- Encloses the upright 20 W motor in a robot's wrist and lets its heat out.
- Datum: tool axis, at the underside of the shelf that carries the motor; x forward, z up.
- Shelf: reaches x = 25.5, half width 21 mm, with M3 threads from below at (20, ±15).
- Bracket behind: 48 mm wide, ending at x = -8.2. A tongue of half width 21.7 mm stands forward of it to x = -5.
- Gearbox and motor: 32 mm across, up to z = 74.5.
- Below the shelf a turning hub of 14 mm comes down the axis. A turning disc of 31.5 mm begins at z = -3.5.
- The cover must go on and off from the front with the tool in place.
- Dry room, no openings for fingers at the front or sides.
- 400 a year.

Because the cover slides on from the front, it is a box open toward the bracket, and the mould draws along the same line. It is ABS with 2 mm walls, 48 mm wide, 86 mm high and 36 mm deep. Its inside, 44 mm wide, fits over the tongue with 0.3 mm a side.

The floor's underside is at z = -2.5, 1 mm above the turning disc. A notch open to the rear lets the floor pass the hub. Two flat pads inside meet the shelf, because the drafted floor alone would not seat evenly, and two M3 screws hold them from below.

Warm air leaves through twelve slots in the sloping upper front edge. They are 1.4 mm wide and widen outward, so they come out along the draw. Two slits of 1.8 mm in each side let air in lower down. These slits and the screw holes need slides.

The model, in CadQuery:

```python
"""Wrist cover. The brief's datum, on the tool axis at the shelf's underside, lies here at x = 66, y = 0, z = -40.5; x is forward and z up in both."""

from math import radians, sqrt, tan
import cadquery as cq


TOOL_X = 66
SIDES = (-1, 1)
CLEAR = {3: 3.4, 4: 4.5, 5: 5.5}
DRAFT = 1
SHELL = 2
SHELF_Z = -40.5
WRIST_SEAM = 58
WRIST_FRONT = 94
WRIST_HALF = 24
WRIST_HIGH = 43
WRIST_SCREWS = [(86, s * 15) for s in SIDES]
VENTS, VENT_PITCH, FACET, SLIT_X, SLITS = 12, 3, 4.5, 63, ((-12, 6), (-30, -15))


def wrist_cover_form(inset):
    """The cover's skin or room; it is open toward the arm."""
    depth = WRIST_FRONT - WRIST_SEAM - inset
    lean, high = depth * tan(radians(DRAFT / 2)), WRIST_HIGH - inset
    half, facet = WRIST_HALF - inset, FACET - 0.6 * inset
    front = WRIST_SEAM + depth
    side = (
        cq.Workplane("XZ")
        .polyline([
            (WRIST_SEAM, -high),
            (front, lean - high),
            (front, high - 8 + 0.6 * inset),
            (front - 13 + 0.75 * inset, high - lean),
            (WRIST_SEAM, high),
        ])
        .close()
        .extrude(30, both=True)
    )
    plan = (
        cq.Workplane("XY")
        .polyline([(WRIST_SEAM, -half), (front, lean - half), (front, half - lean), (WRIST_SEAM, half)])
        .close()
        .extrude(50, both=True)
    )
    section = (
        cq.Workplane("YZ")
        .workplane(offset=WRIST_SEAM)
        .polyline([
            (-half - 9, -50),
            (half + 9, -50),
            (half + 9, high - facet - 9),
            (half - facet - 9, high + 9),
            (facet + 9 - half, high + 9),
            (-half - 9, high - facet - 9),
        ])
        .close()
        .extrude(depth, taper=DRAFT)
    )
    return (
        side.intersect(plan)
        .intersect(section)
        .edges()
        .filter(lambda edge: edge.Center().x > WRIST_SEAM + 1)
        .fillet(2.5 - inset)
    )


def wrist_cover_pad(x, y):
    return (
        cq.Workplane("XY", origin=(0, 0, SHELF_Z - 1))
        .polyline([(x - 5, y - 3.2), (WRIST_FRONT - 1, y - 3.5), (WRIST_FRONT - 1, y + 3.5), (x - 5, y + 3.2)])
        .close()
        .extrude(1)
    )


def wrist_cover_vent(y):
    return (
        cq.Workplane("XY", origin=(0, y, WRIST_HIGH - 6))
        .polyline([(WRIST_FRONT - 16, -0.7), (WRIST_FRONT + 1, -0.85), (WRIST_FRONT + 1, 0.85), (WRIST_FRONT - 16, 0.7)])
        .close()
        .extrude(3.5)
    )


def wrist_cover_slit(low, high):
    return (
        cq.Workplane("XY")
        .box(1.8, 60, high - low)
        .edges("|Y")
        .fillet(0.6)
        .translate((SLIT_X, 0, (low + high) / 2))
    )


def wrist_cover_notch():
    """A round-ended notch whose sides widen toward the arm."""
    back, wide, narrow = WRIST_SEAM - 30, 15.5, 13
    c = (wide - narrow) / (TOOL_X - back)
    s = sqrt(1 - c**2)
    return (
        cq.Workplane("XY", origin=(0, 0, -WRIST_HIGH - 1))
        .moveTo(back + wide * c, -wide * s)
        .lineTo(TOOL_X + narrow * c, -narrow * s)
        .threePointArc((TOOL_X + narrow, 0), (TOOL_X + narrow * c, narrow * s))
        .lineTo(back + wide * c, wide * s)
        .close()
        .extrude(SHELF_Z + WRIST_HIGH + 1)
    )


part = wrist_cover_form(0).cut(wrist_cover_form(SHELL))
for x, y in WRIST_SCREWS:
    part = part.union(wrist_cover_pad(x, y))
for k in range(VENTS):
    part = part.cut(wrist_cover_vent((k - (VENTS - 1) / 2) * VENT_PITCH))
part = part.cut(wrist_cover_notch())
for low, high in SLITS:
    part = part.cut(wrist_cover_slit(low, high))
screw_holes = (
    cq.Workplane("XY", origin=(0, 0, SHELF_Z))
    .pushPoints(WRIST_SCREWS)
    .circle(CLEAR[3] / 2)
    .extrude(-4)
)

result = part.cut(screw_holes)
```
